- Splits and cools the arc when a contact opens inside a closed plastic cell.
- Datum: the closed end of the grooves that hold the plate.
- A pair of grooves, 0.85 mm wide and 8.05 mm apart at their floors, takes each plate. The cell between them is 6.4 mm wide, and a deck closes the grooves 10 mm from the datum.
- Four plates stand in a cell, one every 2 mm.
- A copper contact blade, 1.5 mm thick, swings through all four on the cell's middle line. Its tip comes to 3.4 mm from the datum.
- The plate must attract the arc and stay clear of the blade.
- Yearly need: 800,000, at 16 to a product.

An arc is drawn towards steel, so the plate is a fork of DC01 round the blade's path. The arc runs into its notch and is cut into short lengths between the plates.

It is blanked flat from 0.8 mm strip, which slides in the 0.85 mm grooves and leaves 1.2 mm of air between plates. The outline is 8 x 9.9 mm, so the deck traps it without a fastener.

The notch is 5 mm wide, which leaves 1.75 mm on each side of the blade. Each prong is 1.5 mm wide: 0.8 mm sits in the groove and 0.7 mm shows in the cell.

The notch narrows to a root 2 mm from the back edge. The blade's tip stays over 1 mm away from it, and the arc is led to the middle. Zinc plating prevents rust.

The part in FreeCAD (millimetres):

```python
"""RCD arc plate. A steel fork round the moving contact's path: it draws the arc into its notch and splits it."""

import FreeCAD as App
import Part
from FreeCAD import Vector
from math import sin, tan

SEAT = 0.05  # play beside a part that lies in a moulded seat
PLATE_U = 24
PLATE_T = 1.2
PLATE_FRONT = PLATE_U + PLATE_T
ARC_T = 0.8
CELL_U = (12.2, PLATE_FRONT - SEAT)
FORK_U = 15.2
FORK_W = 8
FORK_NOTCH = (5, 2)


def both_sides(corners):
    """A half outline and its mirror image across x = 0."""
    return corners + [(-x, y, r) for x, y, r in reversed(corners)]


def rounded(before, corner, after, r):
    """Start, middle and end of the arc that rounds a corner."""
    a, b = (before - corner).normalize(), (after - corner).normalize()
    half = a.getAngle(b) / 2
    return [corner + a * (r / tan(half)), corner + (a + b).normalize() * (r / sin(half) - r), corner + b * (r / tan(half))]


def sketch(corners):
    points = [Vector(x, y, 0) for x, y, r in corners]
    arcs = [rounded(points[i - 1], points[i], points[(i + 1) % len(points)], corners[i][2]) for i in range(len(points))]
    edges = []
    for here, there in zip(arcs, arcs[1:] + arcs[:1]):
        edges.append(Part.Arc(*here).toShape())
        edges.append(Part.makeLine(here[-1], there[0]))
    return Part.Face(Part.Wire(edges))


FORK_L = CELL_U[1] - SEAT - FORK_U
FORK_OUTLINE = both_sides([(FORK_W / 2, 0, 0.5), (FORK_W / 2, FORK_L, 0.5), (FORK_NOTCH[0] / 2, FORK_L, 0.5), (FORK_NOTCH[0] / 2, FORK_NOTCH[1] + 1.2, 1), (0.5, FORK_NOTCH[1], 0.5)])

plate = sketch(FORK_OUTLINE).extrude(Vector(0, 0, ARC_T))

result = plate
Part.show(result)
```
